- A launcher stands on two splayed front legs. This piece ties a diagonal brace to a leg, so that the leg can't swing fore and aft.
- Leg: 40 mm square tube. Two 6.6 mm holes run through it on its centreline, 44 mm above and below the datum. Their bolts also hold a cross member on the inner face.
- Brace: 30 mm square tube with a 9 mm hole, 58 mm forward of the datum and 22 mm above it. It rises forward at 50° to the rail, and its outer face is flush with the leg's.
- Load: allow 1,000 N along the brace, for kerbs and rough handling.
- Left and right legs mirror each other.
- Outdoors, in wet grass.
- Needed: 60 a year.

Leg and brace have flush outer faces, so a flat plate across both does the job with no bend. And a flat plate can be turned over, so one pattern fits left and right.

I cut it by laser from 4 mm 5052 and powder coat it. The brace's line passes about 30 mm from the middle of the two leg bolts, so 1,000 N adds 30 N m. Over their 88 mm spacing that is about 340 N a bolt, on top of 500 N of direct load. At the brace's M8 bolt the plate bears 1,000 / (8 × 4) = 31 MPa. Both are low for this sheet.

The outline follows the load: a strip as wide as the leg, 112 mm long, with a nose out to the brace. There are 12 mm from the centres of the leg holes to the ends, and at least 20 mm round the centre of the brace hole. Corners have 4 mm radii.

CAD program (OpenSCAD, mm):

```openscad
// Knee plate.

$fn = 96;

SIDES = [-1, 1];
CLEARANCE_6 = 6.6;  // ISO 273, medium
CLEARANCE_8 = 9;
PLATE_T = 4;
LEG_S = 4080;
KNEE = 548;
KNEE_BOLT = 44;
BRACE_FOOT = [LEG_S + 58, KNEE - 22];

eps = 0.01;

// A convex polygon with corners of radius r.
module outline(points, r) {
    offset(r = r) offset(delta = -r) polygon(points);
}

// Round holes [x, y, d] through a plate of thickness t.
module drill(holes, t) {
    for (h = holes)
        translate([h[0], h[1], -eps]) cylinder(d = h[2], h = t + 2 * eps);
}

holes = [
    [BRACE_FOOT[0] - LEG_S, KNEE - BRACE_FOOT[1], CLEARANCE_8],
    for (side = SIDES) [0, side * KNEE_BOLT, CLEARANCE_6]
];

difference() {
    linear_extrude(PLATE_T)
        outline([[-20, 56], [-20, -56], [20, -56], [78, 10], [78, 42], [20, 56]], 4);
    drill(holes, PLATE_T);
}
```
